A tiller's rotor is a steel tube with picks. Each end needs a head that closes the tube and carries a removable shaft.

Datum: the tube's end face, outward.

- Tube 300 mm outside, wall 25, with a raw bore.
- The shaft's flange is 236 mm across and 20 thick, with a 99.9 mm pilot 15 long. It seats at 25. Six M16 screws on a 206 circle pass through it and a 6 mm ring, and reach 24 mm further.
- The outermost pick arm, 25 thick, is welded to the head's outside at 37.5.
- The next arm, also 25 thick, is centred at -1.8 and so stands across the joint of tube and head.
- A fixed frame plate stands at 80. A wire knife on it reaches in to 72, and the heads of the knife's two screws, 141 from the axis, to 65.6.
- Each end has its own drive, with a peak torque of 1.3 kNm.
- Both shafts must run true to each other.
- Soil and wire press on the joint. Eight a year.

Heavy welding will pull this head about, so it is turned with spare metal and finished only when tube and pick arms are on. Then seat, pilot bore and screw holes of both ends are cut in line. S355 suits the welding.

A spigot of 244 mm sits loosely in the tube's raw 250 mm bore, and a 6 x 8 mm bevel forms the weld's groove. The weld is ground flush where the second pick arm stands on it. The web is 35 mm thick, which gives the M16 screws their full 24 mm. At 1.3 kNm they share 1,300 / 0.103 m = 12.6 kN, about 2.1 kN each.

The rim runs on to 60 mm, 5.6 mm short of the heads of the knife's screws. It gives the last pick arm a seat at full diameter and shields the flange, which lies in a pocket of 246 mm. The seat is relieved by 1 mm inside 176 mm, so the flange bears on its outer ring and can't rock. Four 9 mm holes serve to clamp the head.

CAD program (CadQuery, mm):

```python
"""Rotor end. z runs outward from the rotor's middle; the tube's end face lies at z = 885. Butts against the tube, its spigot loose in the raw bore. Land, pilot bore and bolt holes are cut after all welding."""

import cadquery as cq

LEAD_IN = 1
CLEAR = {4: 4.5, 6: 6.6, 8: 9, 10: 11, 12: 13.5, 16: 17.5, 20: 22}
TUBE_D = 300
TUBE_WALL = 25
TUBE_HALF = 885
ROTOR_HALF = 945
STUB_Y = 910
STUB_FLANGE = 236
STUB_PCD = 206
END_T = 35
END_RELIEF = (176, 1)
STUB_PILOT = 100
END_CLAMPS_PCD = 136  # holes to clamp it by

land, pocket, spigot, bore = STUB_Y, STUB_FLANGE / 2 + 5, TUBE_D / 2 - TUBE_WALL - 3, STUB_PILOT / 2
(inside, relief), back = END_RELIEF, STUB_Y - END_T

part = (
    cq.Workplane("XZ")
    .polyline([
        (bore, back),
        (spigot, back),
        (spigot, TUBE_HALF),
        (TUBE_D / 2 - 6, TUBE_HALF),
        (TUBE_D / 2, TUBE_HALF + 8),
        (TUBE_D / 2, ROTOR_HALF),
        (pocket, ROTOR_HALF),
        (pocket, land),
        (inside / 2, land),
        (inside / 2, STUB_Y - relief),
        (bore + LEAD_IN, STUB_Y - relief),
        (bore, STUB_Y - relief - LEAD_IN),
    ])
    .close()
    .revolve(360, (0, 0), (0, 1))
)

part = (
    part.copyWorkplane(cq.Workplane("XY", origin=(0, 0, STUB_Y)))
    .polarArray(STUB_PCD / 2, 0, 360, 6)
    .hole(16, END_T)
)
part = (
    part.copyWorkplane(cq.Workplane("XY", origin=(0, 0, STUB_Y)))
    .polarArray(END_CLAMPS_PCD / 2, 45, 360, 4)
    .hole(CLEAR[8], END_T)
)

result = part
```
